- Supports the rear deck of a cart between a main beam and the side of the body.
- Seen from the cart's middle, the beam's outer face is at x 390 and the side rail's inner face at x 952.
- Deck underside: z 502 above the floor. The rib stands at y 1350, in front of an end beam whose underside is at z 432.
- Cables cross below at z 392, so keep above z 400.
- A fitter may stand on the deck here: 1.5 kN at mid-span.
- Dry indoor use, painted with the frame; 100 pieces a year.

This is a light duty, so plain S235 flat bar will do, set on edge and sawn to 562 mm to fill the gap between beam and rail. With 1.5 kN in the middle the moment is 1.5 x 0.562 / 4 = 0.21 kN m. A 70 x 20 mm bar carries that at 13 MPa.

The 70 mm depth brings its underside level with the end beam at z 432, well above the cables. The 20 mm edge gives room for a fillet weld to the deck on both sides. It needs no holes or notches, so one straight cut at each end finishes it.

The model, in CadQuery:

```python
"""Outer rib, drawn lying flat about its own middle; in the cart it stands on edge, with this y upward."""

import cadquery as cq

WIDTH = 2000
SKIN_T = 3
OVERHANG = 5
FRAME_X = WIDTH / 2 - OVERHANG - SKIN_T
POST = 40
END_BEAM = 70
POST_X = FRAME_X - POST
FLANGE_T = 20
BEAM_OUT = 390
length = POST_X - BEAM_OUT
w = END_BEAM
t = FLANGE_T

result = cq.Workplane("XY").box(length, w, t)
```
